- Clamp ring for one end of a rubber air-spring bellows, in full view under a laboratory table. 2,400 are needed a year.
- Datum: the flat end of the spring, where it meets the leg.
- Bellows: neck 80 mm outside. Its cable-cored bead is 96 mm across and 10.5 mm high, and can be folded through a ring. The bulge has a 36 mm radius, centred on a 116 mm circle, 60 mm from the datum.
- The bulge should touch as little metal as possible, so that the spring's area stays steady.
- End plate: a land 129.85 mm across and 8 mm high carries the bead. Six M5 screws come through it on a 114 mm circle.
- The bead must seal air at 6 bar, squeezed by the same amount every time.
- The finished spring is screwed into its leg by gripping this ring.
- Room: 160 mm in diameter near the leg.

The squeeze must not depend on the fitter, so the ring pulls down to metal. Its inner face lands on the end plate at 8 mm, and the step over the bead sits at 17 mm. That leaves 9 mm for a 10.5 mm bead, a squeeze of 14%. The pocket is 103 mm wide, so the rubber has somewhere to go.

Above the 20 mm high body, a cone rises to a lip with a 4 mm radius, 26.5 mm from the datum. The wall rolls over this lip and hangs free beyond it.

At 6 bar the wall pulls about 0.6 x 36 x π x 116 = 7.9 kN. Even if the screws took all of it, each would carry 1.3 kN. Blind M5 threads in 304 suit that, and the stainless can be polished and left bare.

The ring is turned from hollow bar, 156 mm across. A 6 mm hole in the rim takes a hook spanner, and a 0.3 mm gap at the datum keeps the ring off the leg.

The model, in CadQuery:

```python
"""Collar."""

from math import asin, cos, degrees, radians, tan
import cadquery as cq

BELLOWS_D = 188
BULGE_R = 36
SPRING_H = 120
COLLAR_D = 156
COLLAR_H = 20
COLLAR_EDGE = 0.5
EFFECTIVE_D = BELLOWS_D - 2 * BULGE_R  # 1.9 bar at full load
NECK_D = 80
NECK_R = 4
LIP_ANGLE = degrees(asin(((EFFECTIVE_D - NECK_D) / 2 - NECK_R) / (BULGE_R + NECK_R)))
Z_LIP = SPRING_H / 2 - (BULGE_R + NECK_R) * cos(radians(LIP_ANGLE))
CONE_H = Z_LIP + NECK_R * tan(radians(45 + LIP_ANGLE / 2)) - COLLAR_H
CONE_D = NECK_D + 2 * CONE_H / tan(radians(LIP_ANGLE))
BEAD_H = 10.5
BEAD_R = 1
SQUEEZE = 1.5
POCKET_D = 103
LAND_D = 130
LAND_H = 8
COLLAR_GAP = 0.3
HOOK_D = 6
HOOK_DEPTH = 8
CLAMP_CIRCLE = 114
CLAMP_SCREWS = 6
CLAMP_SCREW = 5
CLAMP_TAP_H = 9.5
Z_STEP = LAND_H + BEAD_H - SQUEEZE
TAP_DRILL = {3: 2.5, 5: 4.2, 6: 5, 10: 8.5}


def drilled(d, depth):
    """A blind hole up from the origin, ending in the drill's point."""
    point = d / 2 / tan(radians(59))
    return (
        cq.Workplane("XZ")
        .polyline([(0, 0), (d / 2, 0), (d / 2, depth), (0, depth + point)])
        .close()
        .revolve(360, (0, 0, 0), (0, 1, 0))
    )


def tapped(size, depth):
    drill = TAP_DRILL[size]
    return drilled(drill, depth + 2 * (size - drill)).union(
        cq.Workplane("XY").circle(size / 2).extrude(depth)
    )


collar = (
    cq.Workplane("XZ")
    .polyline([
        (LAND_D / 2, COLLAR_GAP),
        (COLLAR_D / 2, COLLAR_GAP),
        (COLLAR_D / 2, COLLAR_H),
        (CONE_D / 2, COLLAR_H),
        (NECK_D / 2, COLLAR_H + CONE_H),
        (NECK_D / 2, Z_STEP),
        (POCKET_D / 2, Z_STEP),
        (POCKET_D / 2, LAND_H),
        (LAND_D / 2, LAND_H),
    ])
    .close()
    .revolve(360, (0, 0, 0), (0, 1, 0))
)
collar = collar.edges(">Z").fillet(NECK_R)
collar = collar.edges(
    cq.selectors.BoxSelector(
        (-NECK_D / 2 - 1, -NECK_D / 2 - 1, Z_STEP - 1),
        (NECK_D / 2 + 1, NECK_D / 2 + 1, Z_STEP + 1),
        boundingbox=True,
    )
).fillet(BEAD_R)
collar = collar.edges(cq.selectors.RadiusNthSelector(-1)).chamfer(COLLAR_EDGE)

clamp_hole = tapped(CLAMP_SCREW, CLAMP_TAP_H).val()
collar = collar.cut(
    cq.Workplane("XY", origin=(0, 0, LAND_H))
    .polarArray(CLAMP_CIRCLE / 2, 0, 360, CLAMP_SCREWS)
    .eachpoint(lambda loc: clamp_hole.moved(loc))
)

# for the hook spanner that screws the spring to its leg
collar = collar.cut(
    drilled(HOOK_D, HOOK_DEPTH)
    .rotate((0, 0, 0), (1, 0, 0), 90)
    .translate((0, COLLAR_D / 2, COLLAR_H / 2))
)

result = collar
```
